A lead screw's thrust bearing has an inner ring of 10 mm bore and 13.2 mm outside, which must be clamped down on the screw's collar and held against 610 N. The screw offers an M8 × 0.5 thread that starts at the bearing's top face and is 3.4 mm long. Around it, starting at the same face, lies a fixed plate 1.5 mm thick with a 17 mm bore, and the nut turns inside that without touching the plate or the bearing's outer ring; it is tightened on the bench from above, 300 times a year.

The nut is tightened from above, so it is a round disc driven by two 2 mm pin holes, 6.1 mm either side of the axis. That position leaves 1.1 mm of metal both towards the thread and towards the rim.

The disc is 16.4 mm across, 0.3 mm clear of the plate all round, and 2.7 mm thick. This gives more than five turns of the fine thread and leaves 0.7 mm of the screw's thread showing. The plain thread alone would work loose as the screw starts and reverses, so the nut goes on with medium thread locker, which cures for a day before the screw runs. The drop goes in the nut's thread and none on the bearing: the screw then pushes any surplus up, away from the balls.

Only the inner ring may be touched. A land 12.5 mm across and 0.3 mm high bears on it and lifts the rest of the disc off the outer ring.

It is turned from 303 stainless. The land is faced in the same chucking that taps the thread, so it is square to the thread and does not tilt the ring.

CAD program (CadQuery, mm):

```python
"""Lock nut."""

import cadquery as cq

LEAD_IN = 0.3
SPANNER_PIN = 2
THRUST_SHOULDER = 12.5
LOCK_THREAD = 8  # goes on with medium thread locker, put in the nut
LOCK_NUT_D, LOCK_NUT_T, LOCK_NUT_LAND, LOCK_NUT_PINS = 16.4, 2.7, 0.3, 6.1

r, land, bore = LOCK_NUT_D / 2, THRUST_SHOULDER / 2, LOCK_THREAD / 2
nut = (
    cq.Workplane("XZ")
    .polyline([
        (bore, 0),
        (land, 0),
        (land, LOCK_NUT_LAND),
        (r, LOCK_NUT_LAND),
        (r, LOCK_NUT_T - LEAD_IN),
        (r - LEAD_IN, LOCK_NUT_T),
        (bore, LOCK_NUT_T),
    ])
    .close()
    .revolve(360, (0, 0, 0), (0, 1, 0))
    .faces(">Z")
    .workplane(origin=(0, 0, 0))
    .pushPoints([(-LOCK_NUT_PINS, 0), (LOCK_NUT_PINS, 0)])
    .hole(SPANNER_PIN)
)

result = nut
```
